The electronics on top of our hexacopter need a rain cover that lifts straight off. 30 a year.

Datum: the aircraft's centre, in the plane of the arm axes.
- Six 48 mm arms leave level, 60° apart, the first square to the nose.
- Midway between arms, six bosses with M4 threads face outward. Their faces are 343 mm out, leaning back 3°.
- The fuel cap, 115 mm across and tilted 25° forward, comes through 257 mm ahead.
- Under the cap, a drained tray 136 mm wide lies from 166 to 327 mm ahead, its rim 31 mm up. It catches rain and spilt petrol.
- A satellite aerial, 100 × 70 mm, sits level on top, 185 mm behind, on two M4 screws 70 mm apart, with a cable between them.
- Inside, battery packs 162 mm wide reach 85 mm up, from 84 to 216 mm behind. A cable loop near the centre reaches 117 mm.
- Canisters stand outside, 387 mm or more from the centre.

Loads are wind and propeller wash.

A large thin shell at 30 a year suits vacuum forming over one raised tool. I use ABS, which forms well and takes paint. The formed surface is about 1.5 times its plan, so the 3 mm walls drawn here need 4.5 mm sheet; 3 mm sheet would thin to about 2 mm. The walls lean 3° to release from the tool, the same as the bosses, so the skirt beds flat on them.

The skirt is a hexagon with flattened corners, about 765 mm across, which keeps inside the canisters. The rim lies 40 mm below the arm axes. Each arm gets a notch of 28 mm radius, open to the rim so the cover lifts straight up, in a flat pad 5 mm proud that seats rubber edging.

The roof rises in creased steps to 139 mm, over the cable loop. The creases and the raised front panel stiffen it. There is a swept fin on each flank.

After forming, the router cuts a 124 mm opening for the cap. Rain that passes the gap round the cap falls into the tray. Spilt petrol crazes and cracks bare ABS, and a spill runs down the front, over a fixing hole and the rim. So after routing, a petrol-proof two-pack polyurethane paint, with a thinner that is safe on ABS, covers the outside, every cut edge and the inside of the front from the opening down to the rim. It cures fully before the first refuelling. A nylon washer under each fixing screw's head keeps the paint whole there, and chips are touched up before the next refuelling. A level plinth carries the aerial. The six fixing holes are 5.5 mm for M4, which takes up errors of forming and routing. In the sun, 40 °C warmer, the skirt grows about 1 mm more than the steel frame. That is outward, along the screws, so the holes don't help; the thin skirt bends by that much.

The part in CadQuery (millimetres):

```python
"""Canopy. z is measured up from the ground, with the arm axes at 765; the nose points to -y."""

import math
import cadquery as cq


def sin(degrees):
    return math.sin(math.radians(degrees))


def cos(degrees):
    return math.cos(math.radians(degrees))


def tan(degrees):
    return math.tan(math.radians(degrees))


CLEAR = {3: 3.4, 4: 4.5, 5: 5.5, 6: 6.6, 8: 9}
ARM_Z = 765
POST_R = 370
RING_D = 25
HOOP_Y = POST_R * cos(30)
CANOPY_WALL, CANOPY_RIM_Z, CANOPY_APOTHEM, CANOPY_DRAFT, CANOPY_CORNER = 3, 725, 348, 3, 42
EAVE = [(780, 0, 9), (786, 1.3, 21), (791, 4, 35), (806, 16, 48), (809.7, 21, 65), (811, 27, 84)]  # the bevel round the roof: height, step inward, lean of the skin
SPINE = [(806, [(66, -316), (176, -305), (352, -14), (352, 14), (176, 305), (76, 322)], (20, 6, 0, 4, 0)),
         (830, [(70, -258), (158, -258), (298, -16), (298, 16), (156, 266), (80, 288)], (20, 16, 0, 5, 0)),
         (854, [(76, -215), (138, -196), (204, -24), (204, 24), (130, 222), (84, 248)], (11, 12, 0, 2, 0)),
         (875, [(82, -192), (126, -166), (150, -36), (150, 20), (118, 150), (80, 172)], (4, 5, 0, 1, 0)),
         (898, [(86, -170), (104, -146), (103, -50), (102, 0), (99, 28), (70, 38)], (1, 0.3, 0, 0.3, 0))]
PANEL = [(-321, 806, 38), (-207, 896, 25), (-170, 904, 6), (30, 904, -10), (130, 868, -20)]  # the raised front panel: y, height, lean of the skin
PANEL_HALF, PANEL_FLARE, PANEL_DRAFT, PANEL_EDGE = 74, 15, 4, 5  # half width at its foot, the angles by which it widens and narrows, its edges' radius
CREASE_R, RIDGE_R, CANOPY_FIN_Z, CANOPY_FIN_R = 10, 8, 875, 5
SPINE_INSETS = (0.45, 0.48, 0.55, 0.62, 0.55)  # of the former, in walls: the steeper the skin, the more
CANOPY_FIN = [(816, [(184, -150), (280, -10), (218, 120), (154, -10)]), (860, [(213, -52), (241.5, -10), (224, 29), (214.5, -10)]),
              (876, [(223, -17), (227.7, -10), (224.8, -3.5), (223.3, -10)])]
PLINTH, PLINTH_Y, PLINTH_Z, PLINTH_DRAFT, PLINTH_EDGE = (112, 82), 185, (850, 880), 15, 7
NOTCH_R = 28
BLISTER_H, BLISTER_R, BLISTER_EDGE, BLISTER_ROOT = 5, 39, 6, (34, 46)  # round each notch; its root: depth and radius
FILLER_HOLE_D, FILLER_HOLE_Y = 124, -257
CANOPY_HOLE_D = 5.5
GNSS_SCREW = 35
GNSS_PORT_D = 10
SIDES = (1, -1)


def four(x, y):
    return [(x, y), (-x, y), (-x, -y), (x, -y)]


def peg(d, start, way, length):
    return cq.Solid.makeCylinder(d / 2, length, cq.Vector(*start), cq.Vector(*way))


def slab(z):
    """A block wider than the canopy, standing on height z."""
    return cq.Workplane("XY", origin=(0, 0, z)).box(1000, 1000, 200, centered=(True, True, False))


BOSS_L = (CANOPY_APOTHEM - (ARM_Z - CANOPY_RIM_Z) * tan(CANOPY_DRAFT) - HOOP_Y) * cos(CANOPY_DRAFT) - CANOPY_WALL - RING_D / 2


def skirt_apothem(z):
    return CANOPY_APOTHEM - (z - CANOPY_RIM_Z) * tan(CANOPY_DRAFT)


def corner_radius(apothem):
    """How far out the flats lie through which the arms leave."""
    return apothem - CANOPY_APOTHEM + CANOPY_APOTHEM / cos(30) - CANOPY_CORNER * tan(30)


def rounded_outline(points, z, inset, radius):
    outline = cq.Wire.makePolygon([cq.Vector(x, y, 0) for x, y in points], close=True)
    outline = outline.fillet2D(radius, outline.Vertices())
    if inset:
        outline = outline.offset2D(-inset, "arc")[0]
    return outline.moved(cq.Location(cq.Vector(0, 0, z)))


def skirt_outline(apothem, z, inset):
    r = corner_radius(apothem)
    half = (apothem - r * cos(30)) / sin(30)
    return rounded_outline([(r * cos(a) - side * half * sin(a), r * sin(a) + side * half * cos(a)) for a in range(0, 360, 60) for side in (-1, 1)], z, inset, 2 * CREASE_R)


def pad_outline(x, y, size, z, inset, radius):
    return rounded_outline([(x + dx, y + dy) for dx, dy in four(size[0] / 2, size[1] / 2)], z, inset, radius)


def scoop(start, end, depth):
    """An arc that bulges by depth to the left of the way from start to end."""
    (x0, y0), (x1, y1) = start, end
    k = depth / math.dist(start, end)
    middle = ((x0 + x1) / 2 - k * (y1 - y0), (y0 + y1) / 2 + k * (x1 - x0))
    return cq.Edge.makeThreePointArc(cq.Vector(*start), cq.Vector(*middle), cq.Vector(*end))


def spine_section(z, creases, scoops, inset):
    edges = []
    for side in SIDES:
        corners = [(side * x, y) for x, y in creases]
        for start, end, depth in zip(corners, corners[1:], scoops):
            edges.append(scoop(start, end, side * depth) if depth else cq.Edge.makeLine(cq.Vector(*start), cq.Vector(*end)))
    for x, y in (creases[0], creases[-1]):
        edges.append(cq.Edge.makeLine(cq.Vector(-x, y), cq.Vector(x, y)))
    section = cq.Wire.combine(edges)[0]
    section = section.fillet2D(RIDGE_R, [v for v in section.Vertices() if math.dist((abs(v.X), v.Y), creases[1]) < 1])
    if inset:
        section = section.offset2D(-inset, "intersection")[0]
    return section.moved(cq.Location(cq.Vector(0, 0, z)))


def fin_section(z, corners, side, inset):
    section = cq.Wire.makePolygon([cq.Vector(side * x, y, 0) for x, y in corners[::side]], close=True)
    return section.offset2D(CANOPY_FIN_R - inset, "arc")[0].moved(cq.Location(cq.Vector(0, 0, z)))


def panel_section(y, top, wall):
    foot = EAVE[0][0] - wall
    half = [(PANEL_HALF - 1.05 * wall + (min(y, PANEL[2][0]) - PANEL[0][0]) * tan(PANEL_FLARE) - (z - PANEL[0][1]) * tan(PANEL_DRAFT), z) for z in (foot, top)]
    points = half + [(-x, z) for x, z in half[::-1]]
    section = cq.Wire.makePolygon([cq.Vector(x, z, 0) for x, z in points], close=True)
    section = section.fillet2D(PANEL_EDGE - wall, [v for v in section.Vertices() if v.Y > (foot + top) / 2])
    return section.moved(cq.Location(cq.Plane((0, y, 0), (1, 0, 0), (0, -1, 0))))


def blister_plane(a):
    """The face of the blister through which the arm at angle a leaves; y is up."""
    r = corner_radius(skirt_apothem(ARM_Z)) + BLISTER_H
    return cq.Plane((r * cos(a), r * sin(a), ARM_Z), (-sin(a), cos(a), 0), (cos(a) * cos(CANOPY_DRAFT), sin(a) * cos(CANOPY_DRAFT), sin(CANOPY_DRAFT)))


def blister_section(radius, z):
    drop = 2 * (ARM_Z - CANOPY_RIM_Z)
    shoulder, foot = (radius * cos(CANOPY_DRAFT), radius * sin(CANOPY_DRAFT)), (radius / cos(CANOPY_DRAFT) + drop * tan(CANOPY_DRAFT), -drop)
    return (
        cq.Workplane("XY", origin=(0, 0, z))
        .moveTo(*shoulder)
        .threePointArc((0, radius), (-shoulder[0], shoulder[1]))
        .lineTo(-foot[0], foot[1])
        .lineTo(*foot)
        .close()
        .val()
    )


def blister(wall):
    pad = cq.Solid.makeLoft([blister_section(radius - 0.88 * wall, -depth - wall) for depth, radius in (BLISTER_ROOT, (0, BLISTER_R))])
    return cq.Workplane(obj=pad).faces(">Z").edges("not <Y").fillet(BLISTER_EDGE - wall)


def canopy_fin(side, wall):
    fin = cq.Solid.makeLoft([fin_section(z - 0.85 * wall, corners, side, 0.6 * wall) for z, corners in CANOPY_FIN], True)
    return cq.Workplane(obj=fin).cut(slab(CANOPY_FIN_Z - wall))


def plinth(wall):
    """It carries the satellite aerial."""
    flare = 2 * (PLINTH_Z[1] - PLINTH_Z[0]) * tan(PLINTH_DRAFT)
    pad = cq.Solid.makeLoft([
        pad_outline(0, PLINTH_Y, (PLINTH[0] + flare, PLINTH[1] + flare), PLINTH_Z[0] - wall, 0.78 * wall, CREASE_R),
        pad_outline(0, PLINTH_Y, PLINTH, PLINTH_Z[1] - wall, 0.78 * wall, CREASE_R),
    ])
    return cq.Workplane(obj=pad).faces(">Z").edges().fillet(PLINTH_EDGE - wall)


def canopy_body(wall=0):
    """The canopy's outside, or with a wall the former that it is drawn over."""
    below = CANOPY_RIM_Z - 4 * wall
    skirt = [skirt_outline(skirt_apothem(below), below, wall)]
    skirt += [skirt_outline(skirt_apothem(z) - step, z - wall * sin(lean), wall * cos(lean)) for z, step, lean in EAVE]
    body = cq.Workplane(obj=cq.Solid.makeLoft(skirt, True))
    pad = blister(wall).val()
    for a in range(0, 360, 60):
        body = body.union(cq.Workplane(obj=pad.moved(cq.Location(blister_plane(a)))))
    body = body.cut(slab(below - 200))
    spine = cq.Solid.makeLoft([spine_section(z - 0.87 * wall, creases, scoops, inset * wall) for (z, creases, scoops), inset in zip(SPINE, SPINE_INSETS)])
    panel = cq.Solid.makeLoft([panel_section(y + wall * sin(lean), z - wall * cos(lean), wall) for y, z, lean in PANEL], True)
    body = body.union(cq.Workplane(obj=spine)).union(cq.Workplane(obj=panel))
    for side in SIDES:
        body = body.union(canopy_fin(side, wall))
    return body.union(plinth(wall))


def canopy_fixings():
    """The foot of each boss, on a 25 mm frame tube midway between two arms, and the way outward, square to the skirt."""
    places = []
    for a in range(30, 360, 60):
        way = cq.Vector(cos(a) * cos(CANOPY_DRAFT), sin(a) * cos(CANOPY_DRAFT), sin(CANOPY_DRAFT))
        foot = cq.Vector(HOOP_Y * cos(a), HOOP_Y * sin(a), ARM_Z) + way * (RING_D / 2)
        places.append((foot.toTuple(), way.toTuple()))
    return places


def arch(plane, radius, length):
    """An arm's notch, seen along the arm from its axis, down to the rim."""
    drop = ARM_Z - CANOPY_RIM_Z
    return (
        cq.Workplane(plane)
        .moveTo(-radius, -drop)
        .lineTo(radius, -drop)
        .lineTo(radius, 0)
        .threePointArc((0, radius), (-radius, 0))
        .close()
        .extrude(length)
    )


GNSS_HOLES = [(CLEAR[4], -GNSS_SCREW), (GNSS_PORT_D, 0), (CLEAR[4], GNSS_SCREW)]

canopy = canopy_body().cut(canopy_body(CANOPY_WALL))
for a in range(0, 360, 60):
    start = ((POST_R - 20) * cos(a), (POST_R - 20) * sin(a), ARM_Z)
    canopy = canopy.cut(arch(cq.Plane(start, (-sin(a), cos(a), 0), (cos(a), sin(a), 0)), NOTCH_R, 50))
canopy = canopy.cut(peg(FILLER_HOLE_D, (0, FILLER_HOLE_Y, EAVE[0][0]), (0, 0, 1), 120))  # petrol is spilt here: every cut edge is painted
for foot, way in canopy_fixings():
    canopy = canopy.cut(peg(CANOPY_HOLE_D, foot, way, 2 * BOSS_L))
for d, x in GNSS_HOLES:
    canopy = canopy.cut(peg(d, (x, PLINTH_Y, PLINTH_Z[1]), (0, 0, -1), 2 * CANOPY_WALL))

result = canopy
```
